A speed controller sits on top of a drone's arm and sheds its heat upward, through paste, into a metal housing. Something has to press it there and keep it from rattling. Two of these parts do so, one behind the other on the tube.

From the tube's axis: the tube is 34.9 mm in diameter, and the housing's flat ceiling is 36 mm up. The controller between them is 13 mm thick, 26 wide and 58 long. The housing is 28 mm wide inside.

Leads rise from a slot, 9 mm wide, in the top of the tube, and one of the two parts stands across that slot. Between the leads there are 10 mm along the tube.

The rotor shakes all this at 34 to 62 Hz, and it gets warm. Quantity: 2,400 a year.

With the controller against the ceiling, its underside is 36 - 13 = 23 mm above the tube's axis. The cushion's top is cut at 23.7 mm, so closing the housing squeezes it by 0.7 mm. That takes up tolerances and keeps the paste joint pressed together.

EPDM suits the warmth and the shaking. The shape is the same all the way through, so a water jet cuts it from 8 mm rubber sheet without a mould. A laser would char the edges of rubber this thick. Those 8 mm lie along the tube and fit between the leads.

Below, a hollow of the tube's own diameter makes the cushion sit astride and stay central. It leaves 6.2 mm of rubber over the crown. At 24 mm the cushion is wide enough to rest on both sides of the 9 mm slot, and still has 2 mm to each wall of the housing.

CAD program (CadQuery, mm):

```python
"""Controller cushion. Its origin lies on the tube's axis, and its y points up."""

import cadquery as cq

TUBE_D = 34.925
ESC_CEILING = 36
ESC = (58, 26, 13)
CUSHION = (24, 14, 8)
CUSHION_SQUEEZE = 0.7

(wide, foot, thick), top = CUSHION, ESC_CEILING - ESC[2] + CUSHION_SQUEEZE

result = (
    cq.Workplane("XY", origin=(0, foot, 0))
    .box(wide, top - foot, thick, centered=(True, False, False))
    .edges("|Z")
    .fillet(0.5)
    .cut(cq.Workplane("XY").circle(TUBE_D / 2).extrude(thick))
)
```
